Two steel posts stop a robot's elbow if it overruns. Each stands in a solid lug of cast aluminium A356-T6 and is meant to bend over in a crash, then be renewed. The bare casting would be crushed, and the post would snap at a sharp mouth. We want a liner between the two.

Datum: the mouth of the socket, on the post's axis. The post is 20 mm in diameter and is bonded in, down to 70 mm. The lug can take a bore of up to 50 mm, 75 mm deep.

At worst the post pushes sideways with 62 kN, 21 mm above the mouth, and leans over by 16°. The push may come from any side. Keep the strain in the post under 10%, and the pressure on the aluminium under 150 MPa. We build two per robot, 1,200 a year.

Two numbers shape this sleeve. The first is pressure on the aluminium. The 62 kN acts 56 mm above the socket's mid-depth, so on a bore d wide and 70 mm deep the peak is 62,000 ÷ 70d plus 6 × 62,000 × 56 ÷ (d × 70²). A bare 20 mm post gives 257 MPa. With 42 mm outside it falls to 122.

The second is strain in the post. If it wraps round a 100 mm radius, its outer fibres stretch by 10 ÷ 110 = 9%. So the bore is a plain 20 mm at the bottom and then opens along that radius into a 16° cone, 35 mm wide at the mouth. It is round, so it works from every side and needs no clocking.

About 3 mm of wall remains at the mouth, so I want a strong steel: quenched and tempered 42CrMo4, turned from bar. It is bonded into the lug, and its face and bell are painted.

The part in FreeCAD (millimetres):

```python
"""Stop bush."""

import math
import FreeCAD as App
import Part
from FreeCAD import Vector

LEAD_IN = 0.5

SMALL_STOP_SHANK = 20
SMALL_STOP_SUNK = 70
STOP_BUSH_D = 42
BELL_R = 100
BELL_ANGLE = 16
BELL_DEEP = 26

FIT = 0.015  # a side, off the bush's outside, so that it slides into the lug's bore
C = LEAD_IN


def make_stop_bush():
    """A turned piece from its outer and inner lines, both listed upward."""
    outside = [
        Vector(STOP_BUSH_D / 2 - 1, 0, -SMALL_STOP_SUNK),
        Vector(STOP_BUSH_D / 2 - FIT, 0, 1 - SMALL_STOP_SUNK),
        Vector(STOP_BUSH_D / 2 - FIT, 0, -C),
        Vector(STOP_BUSH_D / 2 - C, 0, 0),
    ]

    # The bore runs into the bell through an arc that is tangent to both
    r = SMALL_STOP_SHANK / 2
    angle = math.radians(BELL_ANGLE)
    arc_z = -BELL_DEEP - BELL_R * math.tan(angle / 2)

    def on_arc(a):
        return Vector(r + BELL_R * (1 - math.cos(a)), 0, arc_z + BELL_R * math.sin(a))

    bore_low = Vector(r, 0, -SMALL_STOP_SUNK)
    arc_low, arc_mid, arc_high = on_arc(0), on_arc(angle / 2), on_arc(angle)
    bell_top = Vector(r + BELL_DEEP * math.tan(angle), 0, 0)

    wire = Part.Wire([
        *Part.makePolygon([bore_low, *outside, bell_top, arc_high]).Edges,
        Part.Arc(arc_high, arc_mid, arc_low).toShape(),
        Part.makeLine(arc_low, bore_low),
    ])
    return Part.Face(wire).revolve(Vector(0, 0, 0), Vector(0, 0, 1), 360)


result = make_stop_bush()
Part.show(result)
```
